Front face of a switch's port area: it frames the ports, lets in cooling air and carries one screw point for an expansion module. Datum: left side, port face, underside (x, y, z; mm).
- Eight port cages, 57.3 wide, reach y0 at x36.5/99/161.5/224, spanning z9.1–18.5 and z21.7–31.1.
- Light bars end behind the panel at z5 and z35.2. Each cage has three ports 19 apart, with bars 2.05 and 6.15 either side of each port's middle.
- Cover (underside z42.79) and tray floor (top z1.21) begin at y13. M3 screws come through them at y16.6: x7.7/132.4/257 above, x67.75/130.25/192.75 below.
- Tray tongue, outer face x0.91, threaded M3 at y7.3,z9.2/34.5.
- Module bay starts at x260.5. The module's 0.91 face lies flush and takes an M3 screw at x266,z38.2.
- Up to 20 l/s of air; holes 5 across at most.
- A 4 mm wrist-strap plug needs a socket hole.
- 4,000 a year.

The cages leave only narrow strips of face for air, so the honeycomb wraps round both long bends onto the top and underside of the 13 mm nose. Hexagons 4 mm across flats measure 4.6 over corners, inside the 5 mm limit, with webs of 1 mm. A rack neighbour close above or below will choke the wrapped rows.

The panel is galvanised steel, 0.91 mm, painted. Its 299 vents and 96 lamp holes of 1.5 mm suit a turret punch: at 300 strokes a minute the 395 holes take 1.3 minutes, or 88 hours for 4,000 panels, and cluster tools shorten that. A press brake then folds the blank. A progressive die would not pay at this number.

Windows of 58 x 10.2 clear the cages by 0.2 mm or more and leave webs of 2.8 mm between the rows and 4.5 mm between columns.

The top flange steps in by 0.91 and the bottom one by 1.21, so they slip behind cover and tray floor and the outside stays flush. Extruded collars there hold the M3 threads. The left flange is countersunk over the tray's tongue.

At the bay, a tab steps back by one sheet thickness, so the module's face ends up level with the panel. The wrist-strap hole is at the lower left. Paint in it would insulate the plug, and the strap would not be earthed, so three places are masked before painting: the hole's wall, the inner face of the left flange and the underside of the bottom flange from y13 back. The screws press both flanges' bare zinc against the tray, which completes the path to earth, and the tray hides them. Each panel takes a masking plug and two strips of tape. The hole's punched edge is bare steel, but the zinc on either side protects an edge only 0.91 mm thick.

The part in build123d (millimetres):

```python
"""Port panel."""

from math import pi, radians, sqrt, tan
from build123d import *

WIDTH = 441
HEIGHT = 43.7
SKIN, FLOOR, BEND_R, K_FACTOR = 0.91, 1.21, 0.8, 0.38
ROOF = HEIGHT - SKIN
CORNER = BEND_R + SKIN
NOSE, SEAM = 13, 0.3  # how far the panel stands ahead of the cover; gap between its side flanges and the cover's front edge
COLLAR, JOGGLE = {3: 1, 4: 1.3}, 1.6  # height of M3 and M4 collars; run of a step of one thickness
SINK_ANGLE = 120
SCREW_SINK, SCREW_HOLE = 5.5, 3.3
NOSE_SCREW_Y, NOSE_SCREW_ZS = 7.3, (9.2, 34.5)
LIP_END, LIP_SCREW_Y, LIP_SCREW_XS = 21, 16.6, (7.7, 132.4, 257)
BOARD_Z, BOARD_T = 18.5, 3.2
BOARD_MID = BOARD_Z + BOARD_T / 2
CAGE_XS = [36.5 + 62.5 * i for i in range(4)]
CAGE_GAPS = [(a + b) / 2 for a, b in zip(CAGE_XS, CAGE_XS[1:])]
PORT_PITCH = 19
PORT_XS = (-PORT_PITCH, 0, PORT_PITCH)
WINDOW, WINDOW_RISE = (58, 10.2), 6.5
LAMP_XS = [port + 4.1 * (i - 1.5) for port in PORT_XS for i in range(4)]
LAMP_HOLE = 1.5
LAMP_RISE = 15.1
ESD_AT, ESD_HOLE = (5.2, 4.7), 4
VENT_AF, VENT_PITCH, VENT_X, VENT_START = 4, 5, 8, -1.4
VENT_STEP = VENT_PITCH * sqrt(3)
TOP_VENTS = [(-1, 0, 26, (0, 1)), (0, 0.5, 25, (-1, 1)), (1, 0, 26, (-1, 1)),
             (2, 0.5, 28, (-1, 1)), (3, 0, 29, (-1, 1)), (4, 0.5, 28, (-1, 0))]
LOW_VENTS = [(0, 1, 27, (0, 1)), (1, 0.5, 28, (-1, 1)), (2, 1, 27, (-1, 1)),
             (3, 0.5, 28, (-1, 1)), (4, 1, 27, (-1, 0))]
BAY_X, BAY_W = 348, 87.5
PANEL_W = BAY_X - BAY_W
BAY_SCREW_Z = 38.2
BAY_SCREW_OUT = 82
TAB_Z, TAB_END, RELIEF_X = (34.2, 41.9), BAY_SCREW_OUT - 3.2, PANEL_W - 3
HANG = (Align.CENTER, Align.CENTER, Align.MAX)
CUT = Mode.SUBTRACT
RIGHT = Rot(0, 90, 0)
LEFT = Rot(0, -90, 0)
DOWN = Rot(180, 0, 0)
FRONT = Rot(90, 0, 0)
BELLY = Rot(0, 180, 0)


def on_sides(spots):
    return [Pos(x, y, z) * turn for x, turn in ((0, LEFT), (WIDTH, RIGHT)) for y, z in spots]


def under(places, depth):
    return [place * Pos(0, 0, -depth) for place in places]


NOSE_SCREWS = on_sides([(NOSE_SCREW_Y, z) for z in NOSE_SCREW_ZS])
LIP_SCREWS = [Pos(x, LIP_SCREW_Y, HEIGHT) for x in LIP_SCREW_XS]
CHIN_SCREWS = [Pos(x, LIP_SCREW_Y, 0) * DOWN for x in CAGE_GAPS]
LEFT_TAB = Pos(BAY_X - BAY_SCREW_OUT, SKIN, BAY_SCREW_Z) * FRONT


def across(x):
    """Sketch plane with y to the right and z up; it extrudes toward +x."""
    return Plane.YZ.offset(x)


def along(y):
    """Sketch plane with x to the right and z up; it extrudes toward -y."""
    return Plane.XZ.offset(-y)


def block(xs, ys, zs, mode=Mode.ADD):
    with Locations((sum(xs) / 2, sum(ys) / 2, sum(zs) / 2)):
        Box(abs(xs[1] - xs[0]), abs(ys[1] - ys[0]), abs(zs[1] - zs[0]), mode=mode)


def both(size, middle=0):
    return middle - size / 2, middle + size / 2


def folded(plane, path, length, t=SKIN, r=BEND_R):
    """A strip of sheet, bent along the middle line path."""
    with BuildPart() as strip:
        with BuildSketch(plane):
            with BuildLine():
                FilletPolyline(path, radius=r + t / 2)
            trace(line_width=t)
        extrude(amount=length, dir=plane.z_dir)
    return strip.part


def holes(places, d, t):
    with Locations(*places):
        Cylinder(d / 2, t, align=HANG, mode=CUT)


def collars(places, d, t):
    """Extruded and tapped holes."""
    with Locations(*places):
        Cylinder((d + t) / 2, t + COLLAR[d], align=HANG)
    holes(places, d, t + COLLAR[d])


def sink_depth(d, hole):
    return (d - hole) / 2 / tan(radians(SINK_ANGLE / 2))


def countersinks(places, d, hole, t):
    holes(places, hole, t)
    with Locations(*places):
        Cone(hole / 2, d / 2, sink_depth(d, hole), align=HANG, mode=CUT)


def vent(row, part):
    """A hexagonal hole as it lies round a bend whose axis is x."""
    allowance = pi / 2 * (BEND_R + K_FACTOR * SKIN)
    middle = VENT_START + row * VENT_PITCH / 2
    start, end = (middle + side * VENT_AF / 2 for side in part)
    stations = {start, middle, end} | {s for s in (0, allowance / 2, allowance) if start < s < end}
    with BuildPart() as hole:
        for s in sorted(stations):
            in_bend = min(max(s, 0), allowance)
            with BuildSketch(Plane(Rot(-90 * in_bend / allowance, 0, 0) * Pos(0, -BEND_R - SKIN / 2, s - in_bend))):
                Rectangle(2 * (VENT_AF - abs(s - middle)) / sqrt(3), SKIN + 0.6)
        loft(ruled=True)
    return hole.part


def lip(outer, inner):
    """Middle line of a panel flange that steps in behind cover or tray."""
    step = JOGGLE * abs(inner - outer) / SKIN
    return [(SKIN / 2, HEIGHT / 2), (SKIN / 2, outer), (NOSE - 0.6 - step, outer), (NOSE - 0.6, inner), (LIP_END, inner)]


def screw_tab(root, step, tip):
    """A tab that steps back by one thickness, so that a module's face lies flush."""
    way = 1 if tip > root else -1
    path = [(root, SKIN / 2), (step, SKIN / 2), (step + way * JOGGLE, 1.5 * SKIN), (tip, 1.5 * SKIN)]
    return folded(Plane.XY.offset(TAB_Z[0]), path, TAB_Z[1] - TAB_Z[0])


mid, lip_x = SKIN / 2, 3.6
with BuildPart() as panel:
    for outer, inner in ((HEIGHT - mid, ROOF - mid), (mid, FLOOR + mid)):
        path = lip(outer, inner)
        add(folded(across(lip_x), path, RELIEF_X - lip_x))
        add(folded(across(CORNER), path[:2] + [(9.5, outer)], lip_x - CORNER))
        add(folded(across(RELIEF_X), [(CORNER + 0.3, outer)] + path[2:], PANEL_W - RELIEF_X))
        block((0.2, CORNER), (CORNER + 0.3, 9.5), both(SKIN, outer))
    add(folded(Plane.XY.offset(lip_x), [(lip_x, mid), (mid, mid), (mid, NOSE - SEAM)], HEIGHT - 2 * lip_x))
    add(folded(Plane.XY.offset(CORNER), [(RELIEF_X, mid), (PANEL_W - mid, mid), (PANEL_W - mid, 9.5)],
               TAB_Z[0] - 1.2 - CORNER))
    block((PANEL_W - SKIN, PANEL_W), (9.5, NOSE - SEAM), (3.5, TAB_Z[0] - 1.2))
    add(screw_tab(RELIEF_X, PANEL_W - 1, BAY_X - TAB_END))
    collars(under(LIP_SCREWS, SKIN) + under(CHIN_SCREWS, FLOOR) + [LEFT_TAB], 3, SKIN)
    countersinks(NOSE_SCREWS[:2], SCREW_SINK, SCREW_HOLE, SKIN)
    with BuildSketch(along(SKIN)):
        with Locations([(x, BOARD_MID + s * WINDOW_RISE) for x in CAGE_XS for s in (-1, 1)]):
            Rectangle(*WINDOW)
        with Locations([(x + dx, BOARD_MID + s * LAMP_RISE) for x in CAGE_XS for dx in LAMP_XS for s in (-1, 1)]):
            Circle(LAMP_HOLE / 2)
        with Locations(ESD_AT):
            Circle(ESD_HOLE / 2)  # takes a wrist strap's plug; its wall is masked from the paint
    extrude(amount=SKIN, mode=CUT)
    honeycomb = []
    for rows, z, turn in ((TOP_VENTS, HEIGHT - CORNER, Rot(0, 0, 0)), (LOW_VENTS, CORNER, BELLY)):
        for row, first, count, part in rows:
            hole = vent(row, part)
            honeycomb += [Pos(VENT_X + (first + i) * VENT_STEP, CORNER, z) * turn * hole for i in range(count)]
    add(honeycomb, mode=CUT)

result = panel.part
```
